Fine resistance wire, 0.1 and 0.15 mm thick, has to be held as one long coil in the middle of a fuse link's sand filling. The coil is wound under 0.5 N of pull, at a pitch of 4.6 mm and nominally 6 mm across, and covers 219 mm to each side of the carrier's middle. The carrier's ends are cemented in metal cups with a 6.2 mm bore and 0.8 mm inside corners; from the same middle, the cups' mouths are at 219.8 mm and their inside floors at 230.9 mm. The wire runs at up to 125 °C in service and vaporises in an arc when the link operates, so the carrier must insulate, stand the heat shock and leave as much of the wire as possible in contact with sand. The yearly need is 50,000.

Heat shock and insulation together point to a ceramic with low expansion: cordierite C410. A constant section can be extruded, cut green and fired, with no grinding.

A round rod would touch the wire all along its inner side. The section is therefore a star of six ribs, 6 mm across, with rounded tips. The taut wire touches only the tips, and just over 1 mm of sand fits beneath it between them. The ribs are 1 mm thick, with 0.5 mm radii at their roots.

As fired, the length strays about 1%, or 4.55 mm on 455 mm. At the nominal length each end enters its cup by 7.7 mm. Over the whole scatter it enters by 5.4 to 10 mm, so there is always a cemented length and the ribs never reach the cup's inside corner. The 6.2 mm bore leaves 0.1 mm all round for cement.

The model, in CadQuery:

```python
"""Core. Ribbed ceramic rod that holds the element at its pitch, in the middle of the sand."""

import cadquery as cq

CORE_D = 6
CORE_L = 455
RIBS, RIB_T, RIB_ROOT_R = 6, 1, 0.5

core = cq.Workplane("XY")
for i in range(RIBS // 2):
    rib_pair = (
        cq.Workplane("XY")
        .workplane(offset=-CORE_L / 2)
        .slot2D(CORE_D, RIB_T, (2 * i + 1) * 180 / RIBS)
        .extrude(CORE_L)
    )
    core = core.union(rib_pair) if i else rib_pair

# the rib roots are the lengthwise edges nearest the axis
root = CORE_D / 4
core = (
    core.edges("|Z")
    .edges(cq.selectors.BoxSelector((-root, -root, -1), (root, root, 1)))
    .fillet(RIB_ROOT_R)
)

result = core
```
